Under the belly of a toy snake small wheels carry the towed body over hard floors, at up to about 2,400 rpm and with no more than the snake's own 0.7 N on them. Each sits tight on a 1 mm steel pin, knurled to 1.07 mm at one end on some, whose axis lies 2.5 mm above the floor and which turns in the body. The narrowest slot is 5.5 mm long and 1.85 mm wide, hair and dust get in, and at seven to a snake the maker needs 1.4 million a year.

With the pin 2.5 mm above the floor, the wheel is 5 mm across. That leaves 0.25 mm in the slot in front and behind. It is 1.6 mm wide, so it has 0.25 mm in the narrowest slot and does not rub on both sides.

Acetal is hard, slides well where the wheel touches the slot, and moulds quickly at 1.4 million a year. The bore is 0.98 mm, a light press on the plain pin and a firm one on the knurl. Both mouths widen to 1.2 mm, so the pin finds its way in from either side.

The rims are rounded by 0.4 mm, which lets the wheel slip sideways over floor joints when the body swings. The gate lies in a dimple 0.25 mm deep in one face, between bore and rim, so its stub stands clear of the slot's wall.

The part in CadQuery (millimetres):

```python
"""Support wheel. Pressed on its axle.

Drawn lying flat about its own middle, with the axle along z; on the snake the axle lies level, 2.5 above the floor.
"""

import math
import cadquery as cq

PIN_D = 1
PIN_TIGHT = 0.98
GATE_WELL, GATE_SUNK = 1.2, 0.25  # a wheel's pin gate lies this far below its running face
ROLLER_D = 5
ROLLER_W = 1.6
ROLLER_GATE = 1.35


def post(at, d, length, way, draft):
    """A round boss or core pin that is d across at its free end and widens toward its root."""
    root = d / 2 + length * math.tan(math.radians(draft))
    return cq.Solid.makeCone(d / 2, root, length, cq.Vector(*at), cq.Vector(*way))


def funnel(at, d, mouth, depth, way):
    """A lead-in at the mouth of a bore of diameter d, which runs along way."""
    return cq.Solid.makeCone(mouth / 2, d / 2, depth, cq.Vector(*at), cq.Vector(*way))


def gate_well(r, z, out):
    """The dimple for a pin gate, in a face at z that looks up (1) or down (-1)."""
    return post((0, r, z - out * GATE_SUNK), GATE_WELL, 2 * GATE_SUNK, (0, 0, out), 10)


roller = (
    cq.Workplane("XY")
    .cylinder(ROLLER_W, ROLLER_D / 2)
    .edges("%CIRCLE")
    .fillet(0.4)
    .faces(">Z")
    .workplane(origin=(0, 0, 0))
    .hole(PIN_TIGHT)
)
for out in (1, -1):
    roller = roller.cut(funnel((0, 0, out * ROLLER_W / 2), PIN_TIGHT, PIN_D + 0.2, 0.15, (0, 0, -out)))
roller = roller.cut(gate_well(ROLLER_GATE, ROLLER_W / 2, 1))

result = roller
```
